The vessel of a steam autoclave stands on four legs above a thin sheet floor. Two identical bearers, one under the front pair of feet and one under the rear pair, pass the weight into that floor.

Requirements, with x along the bearer and y away from the vessel, both from its middle:

- The floor is 2 mm stainless sheet, flat for 562 mm between the bends of its side rails.
- The feet are 2.5 mm thick, with 6.6 mm holes at (±171.6, -7.8) and (±156.0, 7.8). They are fastened from above; nothing may project under the floor.
- An adhesive cable mount, 20 mm square, sits on top, 250 mm from the middle.
- Worst load: the whole machine, 117 kg, tips onto one bearer: 117 x 9.81 = 1,150 N, or 575 N per foot.
- Drips and cleaning water reach it.
- 4,000 a year.

Each bearer has to spread two foot loads of 575 N over a thin floor and hold the feet's screws. A sawn flat bar does both. I use 304, which can be welded to the stainless floor and stands the drips.

The bar is 560 mm long, so it fills the flat of the floor to within 1 mm at each end and brings the load close to the stiff side rails.

For the thickness I ignore the floor's help and support the bar at its ends. Each foot then acts 280 - 164 = 116 mm from an end: 575 x 116 = 66,700 N mm. At a screw hole the 40 mm width is down to 34 mm, so a 10 mm bar sees 66,700 / (34 x 10² / 6) = 118 MPa. A 6 mm bar would see 327 MPa and yield, as 304 starts to at about 210 MPa.

The same 10 mm takes four M6 threads, so no nuts are needed below the floor.

The part in CadQuery (millimetres):

```python
"""Bearer."""

from math import radians, sin, sqrt
import cadquery as cq

SIDES = (-1, 1)
BEARER_W = 40
BEARER_H = 10
BEARER_L = 560
BORE = 370
SHELL_T = 2
SHELL_R = BORE / 2 + SHELL_T
LEG_W = 50
LEG_T = 2.5
LEG_SIDE = 25
FOOT_HOLE = (21, 11)
LEG_R = sqrt(SHELL_R**2 - (LEG_W / 2 - LEG_T) ** 2) + LEG_SIDE
BEARER_Y = (LEG_R + FOOT_HOLE[0]) * sin(radians(45))

HOLE_OFFSET = FOOT_HOLE[1] * sin(radians(45))
BEARER_HOLES = [
    (end * BEARER_Y + s * HOLE_OFFSET, -end * s * HOLE_OFFSET)
    for end in SIDES
    for s in SIDES
]

bearer = (
    cq.Workplane("XY")
    .box(BEARER_L, BEARER_W, BEARER_H)
    .faces(">Z")
    .workplane(origin=(0, 0, 0))
    .pushPoints(BEARER_HOLES)
    .hole(2 * 3)
)

result = bearer
```
